A strapping tool's gearbox has three planetary stages in a row. This part surrounds them, takes their reaction and ties the gearbox's two ends together.
- Each stage has four planets of module 1 with 15 teeth, 9 mm wide, centred 15 mm from the axis. From the front end they lie at 16.3 to 25.3, 31.6 to 40.6 and 46.9 to 55.9 mm. Their carriers are 42 mm across.
- The front piece and the rear lid each enter 10 mm with a 48.05 mm spigot, to be pressed in. Their inner faces stand 46 mm apart.
- Four radial 5 mm dowels pin each spigot, 5 mm from either end, at 0°, 90°, 180° and 270°. They are tight in the spigots.
- The last stage reacts with 104 N m; a side force of about 3.4 kN passes from end to end.
- The tool's frame leaves 55 mm across.
- Packed with grease; 1,000 a year.

Planets with 15 teeth at a radius of 15 mm need a ring gear of 45 teeth. All three stages can share it, so I broach one set of teeth right through a turned tube of 42CrMo4, and no separate rings have to be fixed or lined up.

The tooth roots lie at 47.5 mm. The spigot bores are 48 mm, so they cut the teeth away completely over the last 10 mm at each end, and the broach has a free run. The tips at 43.6 mm clear the carriers.

The outside is 54 mm, which leaves 0.5 mm to the frame at the closest place. The wall is then 3 mm at the spigots and 3.25 mm over the roots. At the last stage each planet pushes with 104 / 0.0225 / 4 = 1.2 kN. The tube is 66 mm long. Its eight dowel holes are 5.03 mm, a sliding fit, since the spigots do the gripping.

CAD program (FreeCAD, mm):

```python
"""Gear housing."""

from math import acos, cos, degrees, pi, radians, sin, tan
import FreeCAD as App
import Part
from FreeCAD import Vector


def polar(r, angle, about=(0, 0)):
    return about[0] + r * cos(radians(angle)), about[1] + r * sin(radians(angle))


ON_DOWEL = 0.03
WHEEL_X = 13
WHEEL_BEARING = (45, 58, 7)
BACKLASH = 0.1
NOSE_X = WHEEL_X + WHEEL_BEARING[2]
NOSE_L = 37
PLATE_X = 113
GEARBOX_D, SPIGOT_D, SPIGOT_L = 54, 48, 10
GEARBOX_X = NOSE_X + NOSE_L - SPIGOT_L
STAGE_TEETH = 15
STAGE_RING = 3 * STAGE_TEETH


def flank(teeth, root, tip, thicker):
    """Radius and angle of three points on an involute of module 1, 20 degrees."""
    base = teeth / 2 * cos(radians(20))
    involute = lambda r: tan(acos(base / r)) - acos(base / r)
    low = max(root, base)
    return [(r, degrees((pi / 2 + thicker) / teeth + involute(teeth / 2) - involute(r))) for r in (low, (low + tip) / 2, tip)]


def inner_teeth(teeth, tips, roots, play):
    """The corners of a toothed hole, between two diameters."""
    side = flank(teeth, tips / 2, roots / 2, play)
    return [polar(r, 360 * k / teeth + w) for k in range(teeth) for r, w in [(r, -w) for r, w in side] + side[::-1]]


def ring_gear(teeth):
    return inner_teeth(teeth, teeth - 1.4, teeth + 2.5, BACKLASH)


def dowel_holes(z, d):
    """Four radial holes, for the dowels that pin the gear housing to a spigot."""
    along_x = Part.makeCylinder(d / 2, 2 * GEARBOX_D, Vector(-GEARBOX_D, 0, z), Vector(1, 0, 0))
    along_y = Part.makeCylinder(d / 2, 2 * GEARBOX_D, Vector(0, -GEARBOX_D, z), Vector(0, 1, 0))
    return along_x, along_y


length = PLATE_X - GEARBOX_X
result = Part.makeCylinder(GEARBOX_D / 2, length)
result = result.makeChamfer(0.5, [e for e in result.Edges if isinstance(e.Curve, Part.Circle)])
for start in (0, length - SPIGOT_L):
    spigot = Part.makeCylinder(SPIGOT_D / 2, SPIGOT_L, Vector(0, 0, start))
    result = result.cut(spigot)
    for hole in dowel_holes(start + SPIGOT_L / 2, 5 + ON_DOWEL):
        result = result.cut(hole)
corners = [Vector(x, y, 0) for x, y in ring_gear(STAGE_RING)]
teeth = Part.Face(Part.makePolygon(corners + corners[:1]))
result = result.cut(teeth.extrude(Vector(0, 0, length)))
Part.show(result)
```
